A slip clutch protects the gears of a camera head when someone turns it by hand, and this hub is its driven half on a 20 mm shaft with a 4 × 4 × 8 mm key that stands 2 mm out of it. With zero at the face of the bearing below it, whose inner ring is 20 mm inside and 23.8 outside, a fixed wall with a larger opening ends at 3.5 mm, and a greased gear wheel, 30 mm in the bore and 5 mm thick, must run true from 6 to 11 mm; a 41 mm washer on top, keyed to the shaft, presses the wheel down with about 750 N from a spring, whose nut is set so that the wheel slips at 3 N m, give or take 0.3. The same force must hold the bearing's inner ring; 6,000 are needed a year.

The wheel must run true and slip evenly, so friction face, wheel seat and bore are turned in one chucking, from free-cutting steel bar. The keyway is then broached right through, and the hub is blackened.

A flange 41 mm across and 1.7 mm thick carries the wheel. The contact runs from about radius 15.4 to 20.5, a mean of 18 mm. With friction of 0.11 on the wheel's two faces, 750 × 0.11 × 2 × 0.018 gives the 3 N m. The pressure is only 1.3 MPa, which greased brass or steel bears easily.

The flange starts at 4.3 mm, clear of the wall. Below it a 23 mm nose reaches the bearing and touches only the inner ring.

The wheel's seat is 29.96 mm, a running fit. It ends at 10.7 mm, 0.3 short of the wheel's top face. Without that gap the washer would sit on the hub and the wheel would turn free.

CAD program (FreeCAD, mm):

```python
"""Clutch hub. z = 0 is the upper face of the fixed wall, 3.5 above the bearing's face."""

import math
import FreeCAD as App
import Part
from FreeCAD import Vector

WALL = 3.5  # thickness of the fixed wall above the bearing
SHAFT_D = 20
NOSE_D = 23
WHEEL_Z, WHEEL_W, WHEEL_BORE = 2.5, 5, 30
CLUTCH_D = 41
CLUTCH_FLANGE = 1.7
KEY_W = 4
PLAY = 0.02
HUB_KEYWAY = KEY_W + PLAY
WHEEL_TOP = WHEEL_Z + WHEEL_W


def lathe(profile):
    """Revolves a list of (diameter, z) about Z."""
    points = [Vector(d / 2, 0, z) for d, z in profile]
    section = Part.Face(Part.makePolygon(points + points[:1]))
    return section.revolve(Vector(0, 0, 0), Vector(0, 0, 1), 360)


def seat_profile(d, shoulder, mouth, lead=0.5):
    way = math.copysign(1, mouth - shoulder)
    return [(0, shoulder), (d, shoulder), (d, mouth - way * lead), (d + 2 * lead, mouth), (0, mouth)]


KEYWAY_REACH = SHAFT_D / 2 + KEY_W / 2 + 0.2


def broach(z, length):
    return Part.makeBox(KEYWAY_REACH, HUB_KEYWAY, length, Vector(0, -HUB_KEYWAY / 2, z))


LEAD = 0.4  # chamfer on the hub's seat and bore
CLUTCH_TOP = WHEEL_TOP - 0.3


def clutch_profile():
    """Outside, from the nose that clamps the main bearing's inner ring: friction flange, then the seat that the wheel turns on."""
    seat, flange = WHEEL_BORE - 2 * PLAY, WHEEL_Z - CLUTCH_FLANGE
    return [(NOSE_D, -WALL), (NOSE_D, flange), (CLUTCH_D, flange), (CLUTCH_D, WHEEL_Z), (seat, WHEEL_Z), (seat, CLUTCH_TOP - LEAD), (seat - 2 * LEAD, CLUTCH_TOP)]


hub = lathe([(0, -WALL), *clutch_profile(), (0, CLUTCH_TOP)])
hub = hub.cut(lathe(seat_profile(SHAFT_D, CLUTCH_TOP, -WALL, LEAD)))
hub = hub.cut(broach(-WALL, CLUTCH_TOP + WALL))

result = hub.removeSplitter()
Part.show(result)
```
